On the rear end of a 230 V class motor's stator, something must part the coils from the steel, hold the wire ends and place a circuit board. Heights run back from the stack's rear face, angles counterclockwise from the first tooth, seen from behind.

- Stack: 62 mm across, 30.4 mm bore, twelve teeth 3.8 mm wide. Slots run from 16.4 to 27.2 mm along each tooth and have a 0.18 mm paper lining. A notch at 180° is 3.1 mm wide, with its floor at radius 29.9.
- Coils: needle-wound, 0.45 mm wire, one per tooth. Leave a 1.3 mm lane in each slot, and 3 mm of creepage from wire to steel.
- Terminals: 24 pins of 1 mm with knurled shanks, at 16.5 mm along each tooth and 2 mm to either side; three turns of wire round each.
- Board: underside at 7.6 mm; edge notches 3.2 mm wide at 60°, 180° and 270°, floors at radius 25.95.
- 150 °C, then potted in resin.
- 5,000 a year.

Heat, thin walls and 24 exact pin places point to one moulding in PPS-GF40. It parts at the face that lies on the stack, and the legs and cheeks have 0.5 to 0.75° of draft.

A leg in each slot laps 3.5 mm over the paper, which gives the creepage at the slot's ends. At the slot's mouth the way from the wire round the edges of leg and paper to the steel is 1.5 mm at most, half of the 3 mm asked. There the resin must fill the mouth without voids, and insulates in place of creepage. Each tooth gets a saddle 1 mm thick with 0.8 mm rounded edges for the wire, between two cheeks. The cheeks stop 0.65 mm from the slot's middle, which leaves the needle its 1.3 mm.

The outer cheeks are 7.6 mm high and carry the board. Posts for the pins end at 3.5 mm. That leaves 4.1 mm under the board, where three turns of wire take 1.35. The pin holes are drawn 0.01 mm under size, which is less than a moulding's tolerance; it is the pins' knurls that bite into the posts and hold.

Three 3 mm pegs enter the board's notches. Their uneven spacing lets it fit one way only. A lug in the stack's notch clocks the moulding. The ring is 58.5 mm across, so a gate mark stays inside the stack's outline.

The part in build123d (millimetres):

```python
"""Rear insulator. Also carries the pins for the coils' ends, and locates the board."""

import math
from build123d import *

TEETH = 12
TOOTH_W = 3.8
SHOE_AT = 16.4
YOKE_AT = 27.2
NOTCH_W, NOTCH_FLOOR = 3.1, 29.9  # behind the tooth at 180 degrees
LINER, LINER_PLAY, LINER_DRAFT = 1.05, 0.1, 0.5
PAPER_T, PAPER_PLAY, LEG_L = 0.18, 0.02, 3.5  # paper lines each slot from end to end, and the insulators lap over it: 3.5 mm of creepage from the wire to the steel at the slot's ends
CHEEK_H = 7.6
CHEEK_DRAFT = 0.75
SADDLE_T, SADDLE_R, SLOT_GAP = 1, 0.8, 0.65  # the gap to the middle of the slot is the winding needle's lane
YOKE_RING_D, YOKE_RING_T, NOTCH_LUG_L, NOTCH_LUG_T = 58.5, 1.4, 2, 0.8  # the ring leaves room for the gate's vestige inside the stack's outline
PEG_TEETH = (2, 6, 9)
PEG_W = 3
PEG_H = 3
POST_U, POST_H, POST_HOLE_DEPTH = 15.5, 3.5, 2.5
TAIL_PIN_D = 1
TAIL_PIN_PRESS = 0.01
TAIL_U = 16.5
TAIL_V = 2
TOOTH_PITCH = 360 / TEETH
SLOT_SLOPE = math.tan(math.radians(TOOTH_PITCH / 2))
COIL_FROM, COIL_TO = SHOE_AT + LINER_PLAY + LINER, YOKE_AT - LINER_PLAY - LINER
SADDLE_W = TOOTH_W + 2 * (LINER_PLAY + LINER)


def polar(radius, angle):
    return radius * math.cos(math.radians(angle)), radius * math.sin(math.radians(angle))


def slope(angle):
    return math.tan(math.radians(angle))


HIGH = (Align.CENTER, Align.CENTER, Align.MAX)


def outline(points, plane=Plane.XZ):
    """A closed outline; in the XZ plane it is the half section (radius, z) of a round piece."""
    if sum(a[0] * b[1] - a[1] * b[0] for a, b in zip(points, [*points[1:], points[0]])) < 0:
        points = points[::-1]
    with BuildSketch(plane) as sketch:
        Polygon(*points, align=None)
    return sketch.sketch


def slot_half_width(u, gap):
    """How far a tooth's share reaches to each side at u along it, less a gap to the middle of the slot."""
    return u * SLOT_SLOPE - gap / math.cos(math.radians(TOOTH_PITCH / 2))


def both_sides(side):
    """The whole outline from its half on one side of a tooth."""
    return [*side, *[(u, -v) for u, v in side[::-1]]]


def cheek(inner, outer):
    """A wall across a tooth, which leaves the needle's lane free."""
    return both_sides([(u, slot_half_width(u, SLOT_GAP)) for u in (inner, outer)])


def liner(near, far):
    """The outline of the lining of a slot that lies along x, between two distances from the steel."""
    def path(off):
        shoe, flank, yoke = SHOE_AT + off, TOOTH_W / 2 + off, YOKE_AT - off
        side = [tuple(Vector(u, v).rotate(Axis.Z, -TOOTH_PITCH / 2))[:2] for u, v in ((shoe, slot_half_width(shoe, SLOT_GAP)), (shoe, flank), (yoke, flank))]
        return [*side, (math.hypot(yoke, slot_half_width(yoke, 0)), 0), *[(x, -y) for x, y in side[::-1]]]
    return [*path(near), *path(far)[::-1]]


def insulator(cheek_h):
    """A ring that lies on the stack's end face at z = 0: it has a leg in each slot, which holds the paper, and a saddle with two cheeks on each tooth."""
    with BuildPart() as leg:
        extrude(outline(liner(PAPER_T + PAPER_PLAY, LINER_PLAY + LINER), Plane((0, 0, 0), x_dir=(1, 0, 0), z_dir=(0, 0, -1))), amount=LEG_L, taper=LINER_DRAFT)
    with BuildPart() as bobbin:
        for wall in (cheek(SHOE_AT + LINER_PLAY, COIL_FROM), cheek(COIL_TO, YOKE_AT - LINER_PLAY)):
            extrude(outline(wall, Plane.XY), amount=cheek_h, taper=CHEEK_DRAFT)
        with BuildSketch(Plane.YZ.offset(COIL_FROM - LINER / 2)) as saddle:
            Rectangle(SADDLE_W, SADDLE_T, align=(Align.CENTER, Align.MIN))
            fillet(saddle.vertices().group_by(Axis.Y)[-1], SADDLE_R)
        extrude(amount=COIL_TO - COIL_FROM + LINER)
    with BuildPart() as ring:
        with BuildSketch():
            Circle(YOKE_RING_D / 2)
            RegularPolygon(COIL_TO, TEETH, major_radius=False, rotation=TOOTH_PITCH / 2, mode=Mode.SUBTRACT)
        extrude(amount=YOKE_RING_T)
        with PolarLocations(0, TEETH):
            add(bobbin.part)
        with PolarLocations(0, TEETH, TOOTH_PITCH / 2):
            add(leg.part)
    return ring.part


def tail_place(tooth, hand):
    """Where the pin of a coil's end stands. The teeth count clockwise here, but counterclockwise in PEG_TEETH; hand 1 is the coil's start, -1 its end."""
    at = Vector(TAIL_U, hand * TAIL_V).rotate(Axis.Z, -tooth * TOOTH_PITCH)
    return at.X, at.Y


lean = CHEEK_H * slope(CHEEK_DRAFT)
with BuildPart() as post:
    extrude(outline(cheek(POST_U, COIL_FROM), Plane.XY), amount=POST_H, taper=CHEEK_DRAFT)
with BuildPart() as rear:
    add(insulator(CHEEK_H))
    with PolarLocations(0, TEETH):
        add(post.part)
    with BuildSketch(Plane.XY.offset(POST_H)):  # the posts end below the board, and leave room for the wire's turns round the pins
        Circle(COIL_TO - 1)
    extrude(amount=CHEEK_H, mode=Mode.SUBTRACT)
    with Locations(*[(*tail_place(tooth, hand), POST_H) for tooth in range(TEETH) for hand in (1, -1)]):
        Cylinder((TAIL_PIN_D - TAIL_PIN_PRESS) / 2, POST_HOLE_DEPTH, align=HIGH, mode=Mode.SUBTRACT)
    with BuildSketch(Plane.XY.offset(CHEEK_H)):  # pegs for the board
        with Locations(*[Location(polar(COIL_TO + LINER / 2, k * TOOTH_PITCH), k * TOOTH_PITCH) for k in PEG_TEETH]):
            Rectangle(LINER - 2 * lean, PEG_W)
    extrude(amount=PEG_H, taper=LINER_DRAFT)
    with Locations((-NOTCH_FLOOR - LINER_PLAY - NOTCH_LUG_T, 0, YOKE_RING_T)):  # a lug in the stack's notch
        for reach, depth in ((NOTCH_LUG_T, YOKE_RING_T + NOTCH_LUG_L), (NOTCH_LUG_T + 1.5, YOKE_RING_T)):
            Box(reach, NOTCH_W - 2 * LINER_PLAY, depth, align=(Align.MIN, Align.CENTER, Align.MAX))

result = rear.part
```
